Needed: the pin that joins a lift cylinder's fork to the arm, two per arm, 160 a year.

Measured from the middle of the fork, a spherical bearing's inner ring, 20 mm bore and 16 mm wide, sits in the centre. The fork's two arms follow from 8.1 to 22 mm on each side, also with 20 mm bores. Washers of 46 mm, 4 mm thick, with a 9 mm hole, close both outer faces, each under an M8 x 12 screw.

The cylinder pushes with up to 18 kN, and does so 200,000 times a year for ten years. The pin is put in by hand from the side once the fork stands over the bearing. Either end may be the one that a fitter can reach later. The place is indoors and greased.

The pin is a beam across the fork. Taking the load as spread over the ring and the fork's arms, 18 kN bends it with about 99 Nm, or 127 MPa at 20 mm. I want a good reserve over that for 2 million pushes in ten years, so I choose 42CrMo4, hardened and tempered as sold, and turn it from bar.

Its diameter is 19.98 mm, so it slides in by hand with hardly any play. It is 44 mm long, exactly the fork's width, with 1 mm chamfers, and the washers then cover pin and fork together.

Both ends are tapped M8, 12 mm deep, so the pin is held and can be drawn from either side. The tap drills run past the shear planes but leave solid steel in the middle. Shear through the drilled section is 32 MPa.

The part in CadQuery (millimetres):

```python
"""Clevis pin. It stands with one end on z = 0, so the middle of the fork lies at z = 22."""

import math
import cadquery as cq

THREAD = 8
PITCH = 1.25
CORE = round(THREAD - PITCH, 1)
PIN_PLAY = 0.02
EYE_BEARING = (20, 35, 12)
CLEVIS_W = 44


def tan(angle):
    return math.tan(math.radians(angle))


def tapped(d, core, depth, z):
    """A blind thread, drilled three pitches deeper, that ends in the drill's point."""
    drilled = depth + math.ceil(3 * PITCH)
    return (
        cq.Workplane("XZ", origin=(0, 0, z))
        .polyline([
            (0, 0),
            (d / 2, 0),
            (d / 2, -depth),
            (core / 2, -depth),
            (core / 2, -drilled),
            (0, -drilled - core / 2 / tan(59)),
        ])
        .close()
        .revolve(360, (0, 0), (0, 1))
    )


d = EYE_BEARING[0] - PIN_PLAY
length = CLEVIS_W

thread = tapped(THREAD, CORE, 12, length)

pin = (
    cq.Workplane("XY")
    .circle(d / 2)
    .extrude(length)
    .faces("<Z or >Z")
    .edges()
    .chamfer(1)
    .cut(thread)
    .cut(thread.mirror("XY", (0, 0, length / 2)))
)

result = pin
```
